The driving axle of a toy robot's foot carries one gear and two wheels. Measure x along it from the foot's middle.

The gear fills x = -3.4 to -0.3 and has a 2.74 mm bore. The plastic housing has 2.65 mm bearings from x = -7.1 to -4.4 and from 3.6 to 7.1, with a recess 6.2 across between the gear and the first one. The wheels' inner faces are at x = ±7.4. Their 2.08 mm bores are blind and end at ±11.4.

Gear and wheels must turn with the axle and sit at their places without gauging. The gear goes on first, from the positive end, and the wheels last, once the housing is closed. The axle turns at 116 rpm; a stall puts 98 mN m through it, at worst all to one wheel. Each robot has two, so 200,000 a year.

Three bores of different sizes call for a stepped axle, and at this number a cold header forms the steps from wire without cutting. I use C10C steel, nickel-plated. The axle is 22.8 mm long.

The journals are 2.5 mm, which leaves 0.15 of play. A collar, 3.8 across and 0.8 thick, ends at x = -3.4, and the gear is pushed on until it stops there. The collar runs in the housing's recess with 0.2 mm to spare.

The gear's seat is 2.8 mm and the wheels' seats are 2.1, all knurled to carry torque. Because each step outward is slimmer, the gear slides over wheel seat and journal before it meets its own knurl, and no knurl scrapes a bearing. The ends reach the floors of the wheels' bores, and that sets the track.

The slimmest section carries a full stall at 16 x 98 / (π x 2.1³) = 54 MPa in shear, well within the steel.

The part in build123d (millimetres):

```python
"""Axle, drawn along z: z here is the foot's x, from the same middle."""

from build123d import *

LEAD_IN = 0.3
WHEEL_X = (7.4, 12.4)
AXLE_D, AXLE_END_D, AXLE_SEAT_D, AXLE_COLLAR, HUB_FLOOR = 2.5, 2.1, 2.8, (3.8, 0.8), 1  # journals, wheel seats, gear seat; the gear stops on the collar, a wheel on the floor of its hub
OUTPUT_X = (-3.4, -0.3)


def turned(profile, axis=Axis.Z, on=Plane.XZ):
    """A body of revolution; a corner of three numbers is reached by an arc of that radius."""
    with BuildPart() as body:
        with BuildSketch(on):
            with BuildLine():
                for a, b in zip(profile, [*profile[1:], profile[0]]):
                    RadiusArc(a[:2], b[:2], b[2]) if len(b) == 3 else Line(a[:2], b)
            make_face()
        revolve(axis=axis)
    return body.part


def axle_profile():
    """From the collar outward each step is slimmer than the one before it, so that no knurl scrapes a bore but its own."""
    tip, end_r, step = WHEEL_X[1] - HUB_FLOOR, AXLE_END_D / 2, WHEEL_X[0]
    (collar, thick), (start, end) = AXLE_COLLAR, OUTPUT_X
    wheel_seat = [(AXLE_D / 2, step), (end_r, step + 0.2), (end_r, tip - LEAD_IN), (end_r - 0.2, tip), (0, tip)]
    middle = [(AXLE_D / 2, start - thick), (collar / 2, start - thick), (collar / 2, start), (AXLE_SEAT_D / 2, start), (AXLE_SEAT_D / 2, end), (AXLE_D / 2, end + LEAD_IN)]
    return [*((r, -z) for r, z in reversed(wheel_seat)), *middle, *wheel_seat]


with BuildPart() as axle:
    add(turned(axle_profile()))

result = axle.part
```
